- This beam lies across the bow of a seabed crawler and carries its tools.
- It hangs by brackets on two uprights, 80 wide and 500 between centres.
- In front of each upright it holds a tool plate, 180 wide and centred on the upright. Tools weigh up to 50 kg.
- A tine hangs from its middle, with the tip 80 above the ground. A shear pin limits the pull on the tip to 3 kN aft.
- The beam must stay between 150 and 400 above the ground.
- It meets rocks and wreckage in sea water. It must not hold water when hoisted.
- Four a year.

Twist governs the section. With the beam's centre at 260, the tine pulls 180 mm below it: 3 kN × 180 = 540 N m, or 270 N m toward each upright. A closed box 60 × 160 × 4 carries that with 270,000 / (2 × 56 × 156 × 4) = 4 MPa of shear. An open channel of the same wall would see about 180 MPa. Bending between the uprights adds only 10 MPa.

The 160 height gives brackets and tool plates long weld seams. Steel is my choice here because the beam takes the knocks, and a bruised steel box can be straightened and welded by any yard.

It is sawn to 690, which leaves 5 mm beyond the tool plates for a weld at each end. The ends stay open, so the beam floods and drains. It has no holes, as everything is welded on, and it is painted with its weldment.

The model, in CadQuery:

```python
"""Tool beam."""

import cadquery as cq

# w lies along Y, h along Z; the length is centred on the origin
w = 60
h = 160
wall = 4
length = 690

result = (
    cq.Workplane("YZ")
    .rect(w, h)
    .rect(w - 2 * wall, h - 2 * wall)
    .extrude(length / 2, both=True)
)
```
